The lid closes a connector box and carries its power and bus connectors. Datum: centre of the box's top rim, x across, y rearwards.

- **Box:** bare metal, 56 × 72 mm outside, side walls 3.3 mm, M3 threads at (±25, ±33). Each end wall has a window 42.4 mm wide, open at the rim, which the installer fills with a sealed insert flush with the rim. A foam seal, 1.5 mm thick, is to be squeezed to 1.0 mm.
- **Power inlet** at (-7.6, -12.4): its tail is 12.6 × 9.2 mm, with M3 screws 12 mm to each side in x, reaching 3.5 mm into the lid. Its latch folds down onto the lid.
- **Two bus connectors** at (±12.3, 16.6): 15.2 mm thread with a flat 6.9 mm from its axis, put in from below and held by a nut on top. They must not turn.
- **Earth:** M4 × 6 screw with a toothed washer at (21.3, -22.4), bonded to the box.

Plugs are pushed and pulled by hand. Dripping water must stay out. 20,000 a year.

Earth has to pass from the M4 screw through the lid to the box, so the lid is a zinc die casting left bare. Zinc also takes small cast detail and threads well.

The plate is 3.2 mm thick inside a lid of 56.6 × 73 mm. A skirt 1 mm deep lands on the box rim. It sets the foam's squeeze, hides the foam and makes metal contact. Across the end windows the foam presses on the inserts, so water stays out only once these are fitted. Two lips inside the side walls guide the lid on. The corners are stepped down 2 mm to sink most of each screw head.

The inlet and earth threads are deeper than the plate, so bosses hang below them. The holes stay blind and let no water in. The earth screw stands on a boss 0.6 mm high.

The inlet's opening is 13 × 9.6 mm. The bus openings are 15.4 mm with a flat at 7.05 mm, which stops the connectors turning while their nuts are tightened. All openings are drafted, so they come out of the die.

CAD program (build123d, mm):

```python
"""Lid."""

import math
from functools import cache
from build123d import *

CAST_R = 0.6
TAP_DRILL, CLEAR_M3 = {3: 2.5, 4: 3.3}, 3.4
GASKET_GAP = 1.0
GASKET_W = 3.0
FOOT_R = 2.3
LIP_L, LIP_T, LIP_H, LIP_PLAY = 16.0, 1.8, 2.0, 0.25
BOX_W = 56.0
BOX_L = 72.0
BOX_R = 3.0
BOX_Y = 79.4
BOX_WALL = 3.3
LID_SCREWS = (BOX_W - 2 * BOX_R, BOX_L - 2 * BOX_R)
LID_W, LID_L, LID_H, LID_R, LID_EDGE_R, LID_T, LID_STEP = 56.6, 73.0, 5.0, 3.0, 0.6, 3.2, 2.0
LID_SKIRT = 1.0
EARTH_AT = (21.3, 57.0)
EARTH_BOSS_D = 8.8
EARTH_BOSS_H = 0.6
EARTH_THREAD, EARTH_DRILLED, INLET_THREAD, INLET_DRILLED, HOLE_FLOOR = 6.3, 7.4, 4.3, 5.1, 1.8  # all blind, so that no water passes
BUS_AT = [(-12.3, 96.0), (12.3, 96.0)]
PG9_FLAT = 6.9
PG9_HOLE = 15.4
INLET_AT, INLET_SCREWS = (-7.6, 67.0), 24.0
INLET_HOLE = (13.0, 9.6)


def level(z):
    return Plane.XY.offset(z)


def corners(pitches):
    return [(sx * pitches[0] / 2, sy * pitches[1] / 2) for sx, sy in ((1, 1), (-1, 1), (-1, -1), (1, -1))]


def slope(length, degrees):
    return length * math.tan(math.radians(degrees))


def half_section(*points):
    """A profile of (radius, z) points, to be revolved about z."""
    with BuildSketch(Plane.XZ) as profile:
        Polygon(*points, align=None)
    return profile.sketch


def tapped_section(top, thread, drilled, way=-1, size=3):
    """A blind tapped hole from the face at z = top, with the drill's point."""
    core = TAP_DRILL[size] / 2
    return half_section((0, top), (size / 2, top), (size / 2, top + way * thread), (core, top + way * thread), (core, top + way * drilled), (0, top + way * (drilled + slope(core, 20))))


def turned(profile):
    with BuildPart() as tool:
        revolve(profile, Axis.Z)
    return tool.part


def room_outline(width, length, screws, post_r, blend):
    """A rectangle that gives way to a round post at each corner screw."""
    with BuildSketch() as outline:
        Rectangle(width, length)
        for x, y in corners(screws):
            with Locations((x + math.copysign(post_r, x), y + math.copysign(post_r, y))):
                RectangleRounded(4 * post_r, 4 * post_r, post_r, mode=Mode.SUBTRACT)
        offset(amount=-blend)
        offset(amount=blend)
    return outline.sketch


def drafted(sketch, height, angle):
    """The sketch raised by height along z, its walls leaning in by angle."""
    pieces = []
    for face in sketch.faces():
        with BuildPart() as prism:
            extrude(face, abs(height), dir=(0, 0, height))
            walls = [f for f in prism.faces() if f.bounding_box().size.Z > abs(height) / 2]
            draft(walls, Plane((0, 0, face.center().Z), z_dir=(0, 0, height)), angle)
        pieces += prism.solids()
    return pieces


def edges_at(part, z):
    """The edges that lie in the level z."""
    return [e for e in part.edges() if abs(e.bounding_box().min.Z - z) < 0.01 and e.bounding_box().size.Z < 0.01]


def rounded_room(mouth, deep, angle):
    """The room that a core leaves: drafted from its mouth, with a round edge at its floor."""
    with BuildPart() as room:
        add(drafted(mouth, deep, angle))
        fillet(edges_at(room, mouth.center().Z + deep), CAST_R)
    return room.part


def d_bore(diameter, flat):
    with BuildSketch() as bore:
        Circle(diameter / 2)
        with Locations((0, flat + diameter / 2)):
            Rectangle(diameter, diameter, mode=Mode.SUBTRACT)
    return bore.sketch


LID_REBATE, LID_HOLLOW = (LID_W - 2 * LID_SKIRT, LID_L - 2 * LID_SKIRT), (BOX_W - 2 * GASKET_W, BOX_L - 2 * GASKET_W)


def on_lid(at):
    return at[0], at[1] - BOX_Y


INLET_HOLES = [(INLET_AT[0] + side * INLET_SCREWS / 2, INLET_AT[1]) for side in (-1, 1)]


@cache
def lid_casting():
    """z = 0 is the lid's gasket face, 1 mm above the box's rim."""
    ceiling, step = LID_H - LID_T, LID_H - LID_STEP
    with BuildPart() as casting:
        with BuildSketch(level(-GASKET_GAP)):
            RectangleRounded(LID_W, LID_L, LID_R)
        extrude(amount=LID_H + GASKET_GAP, taper=1.3)
        fillet(casting.edges().group_by(Axis.Z)[-1], LID_EDGE_R)
        # corner steps sink the screw heads
        with BuildSketch(level(step)):
            with Locations(*corners((LID_SCREWS[0] + 6, LID_SCREWS[1] + 6))):
                RectangleRounded(12.2, 12.2, 3.1)
        extrude(amount=LID_STEP, taper=-4, mode=Mode.SUBTRACT)
        with BuildSketch(level(LID_H)):
            with Locations(on_lid(EARTH_AT)):
                Circle(EARTH_BOSS_D / 2)
        extrude(amount=EARTH_BOSS_H, taper=35)
        # underside: a rebate for the gasket, and a hollow with bosses and two lips
        add(drafted(level(-GASKET_GAP) * room_outline(*LID_REBATE, LID_SCREWS, FOOT_R, 0.5), GASKET_GAP, 6), mode=Mode.SUBTRACT)
        add(rounded_room(room_outline(*LID_HOLLOW, LID_SCREWS, FOOT_R + 0.2 + GASKET_W, 1), ceiling, 4), mode=Mode.SUBTRACT)
        with BuildSketch(level(ceiling)):
            with Locations(*map(on_lid, INLET_HOLES)):
                Circle(3.2)
        extrude(amount=LID_T - INLET_DRILLED - HOLE_FLOOR, taper=4)
        with BuildSketch(level(ceiling)):
            with Locations(on_lid(EARTH_AT)):
                Circle(4.2)
        extrude(amount=0.3 - ceiling, taper=4)
        with BuildSketch(level(0.3)):
            with Locations(on_lid(EARTH_AT)):
                Circle(3.2)
        extrude(amount=LID_H + EARTH_BOSS_H - EARTH_DRILLED - HOLE_FLOOR - 0.3, taper=4)
        with BuildSketch(level(LID_H + EARTH_BOSS_H)):
            with Locations(on_lid(EARTH_AT)):
                Circle(1.5)
        extrude(amount=-EARTH_DRILLED, taper=2.5, mode=Mode.SUBTRACT)
        with BuildSketch(level(ceiling)):
            with GridLocations(BOX_W - 2 * (BOX_WALL + LIP_PLAY) - LIP_T, 0, 2, 1):
                SlotOverall(LIP_L, LIP_T + 0.3, rotation=90)
        extrude(amount=-ceiling - LIP_H, taper=2.5)
        # openings for the inlet and the bus connectors, whose flats keep them from turning
        with BuildSketch(level(ceiling)):
            with Locations(on_lid(INLET_AT)):
                RectangleRounded(*INLET_HOLE, 1.5)
            with Locations(*map(on_lid, BUS_AT)):
                add(d_bore(PG9_HOLE, PG9_FLAT + 0.15))
        extrude(amount=LID_T, taper=-3.7, mode=Mode.SUBTRACT)
    return casting.part


with BuildPart() as lid:
    add(lid_casting())
    with Locations(*corners(LID_SCREWS)):
        Hole(CLEAR_M3 / 2)
    with Locations(*map(on_lid, INLET_HOLES)):
        add(turned(tapped_section(LID_H, INLET_THREAD, INLET_DRILLED)), mode=Mode.SUBTRACT)
    with Locations(on_lid(EARTH_AT)):
        add(turned(tapped_section(LID_H + EARTH_BOSS_H, EARTH_THREAD, EARTH_DRILLED, size=4)), mode=Mode.SUBTRACT)

result = lid.part
```
